Each of a motor's twelve stator teeth is wound directly with 62 turns of 0.8 mm enamelled wire at 200 V, and two of these parts, one from each end, must keep the wire off the steel; that makes 144,000 a year. From the shaft's axis, the tooth is 10 mm wide between a shoe at 35 mm and a yoke at 48 mm, the slots' corners at the yoke are rounded 0.4 mm, the stack is 21 mm long, and each tooth owns a 30-degree sector. Slot paper 0.18 mm thick lies against the steel and also covers the joint between the two parts. A flat ring-shaped board rests 7 mm beyond the stack's rear end, the rotor side is closed inside a radius of 34 mm, and the windings run hot.

A closed former cannot pass over both ends of a tooth, so each half caps one end and lines both slots to the middle. At this number it is injection moulded, in flame-retardant PBT with 30% glass.

The slot liners are 1 mm thick and stand 0.2 mm off the steel, which leaves room for the paper. Each reaches 10.4 mm down, so the halves seat before they meet on any stack of at least 20.8 mm; the paper covers the 0.2 mm left between them.

The bridge over the tooth's end is 1.3 mm thick. Guides at both sides hold the coil: 5.5 mm high at the shoe, and 7 mm at the yoke, where they also carry the board. Their widths, 17.4 and 24.2 mm, stay inside the 30-degree sector. A flared notch in the outer guide lets the wire in and out. The channel's corners are rounded 0.5 mm, and the liners taper for release from the mould.

CAD program (CadQuery, mm):

```python
"""Tooth insulator. One half: it caps an end of the tooth at z = 0 and lines both slots down to the middle."""

import math

import cadquery as cq

FORMER_FILLET = 0.5  # inside corners of the moulded coil formers, half their wall
STACK_L = 21
TOOTH_W = 10
TOOTH_X = 35
YOKE_X = 48
SLOT_FILLET = 0.4
LINER_T, LINER_PLAY, BRIDGE_T, INNER_GUIDE, OUTER_GUIDE, GUIDE_T, WIRE_NOTCH_W = 1, 0.2, 1.3, (17.4, 5.5), (24.2, 7), 1.5, 5
COIL_X = (TOOTH_X + LINER_PLAY + LINER_T, YOKE_X - LINER_PLAY - LINER_T)


def bridge_reliefs():
    """The rounds between the insulator's bridge and liners, sunk into the bridge to clear the stack's edges"""
    return (
        cq.Workplane("YZ")
        .workplane(offset=COIL_X[0] - LINER_T)
        .rarray(TOOTH_W + 2 * (LINER_PLAY - FORMER_FILLET), 1, 2, 1)
        .circle(FORMER_FILLET)
        .extrude(COIL_X[1] - COIL_X[0] + 2 * LINER_T - SLOT_FILLET)
    )


(x0, x1), y0 = COIL_X, TOOTH_W / 2 + LINER_PLAY
y1, shoe, yoke = y0 + LINER_T, x0 - LINER_T, x1 + LINER_T
inner, outer = INNER_GUIDE[0] / 2, OUTER_GUIDE[0] / 2
liner = [(shoe, y0), (yoke - SLOT_FILLET, y0), (yoke, y0 + SLOT_FILLET), (yoke, outer), (x1, outer), (x1, y1),
         (x0, y1), (x0, inner), (shoe, inner)]

insulator = (
    cq.Workplane("XY", origin=((x0 + x1) / 2, 0, 0))
    .box(x1 - x0 + LINER_T, 2 * y1, BRIDGE_T, centered=(True, True, False))
    .edges("|X and >Z")
    .fillet(LINER_T)
)
for x, (width, height) in ((x0 - GUIDE_T / 2, INNER_GUIDE), (x1 + GUIDE_T / 2, OUTER_GUIDE)):
    insulator = insulator.union(
        cq.Workplane("XY", origin=(x, 0, 0)).rect(GUIDE_T, width).extrude(height, taper=0.7)
    )

liner_l = STACK_L / 2 - 0.1
for side in (1, -1):
    top = cq.Wire.makePolygon([cq.Vector(x, side * y, 0) for x, y in liner[::side]], close=True)
    tip = top.offset2D(-liner_l * math.tan(math.radians(0.52)), "intersection")[0]
    tip = tip.moved(cq.Location((0, 0, -liner_l)))
    insulator = insulator.union(cq.Workplane(obj=cq.Solid.makeLoft([top, tip])))


# both corners of the winding's channel, over the bridge and down the liners
def in_channel_corner(edge):
    p = edge.positionAt(0.5)
    at_guide = min(abs(p.x - x0), abs(p.x - x1)) < 0.2
    on_bridge = 0 <= p.z < BRIDGE_T + 0.01 and abs(p.y) < y1 + 0.01
    on_liner = 1 - STACK_L / 2 < p.z < 0 and abs(abs(p.y) - y1) < 0.2
    return at_guide and (on_bridge or on_liner)


insulator = insulator.edges().filter(in_channel_corner).fillet(FORMER_FILLET)

wire_notch = (
    cq.Workplane("YZ")
    .workplane(offset=x1 - 2 * FORMER_FILLET)
    .polyline([(-WIRE_NOTCH_W / 2, BRIDGE_T), (WIRE_NOTCH_W / 2, BRIDGE_T), (WIRE_NOTCH_W, outer), (-WIRE_NOTCH_W, outer)])
    .close()
    .extrude(2 * GUIDE_T)
)
result = insulator.cut(wire_notch).cut(bridge_reliefs())
```
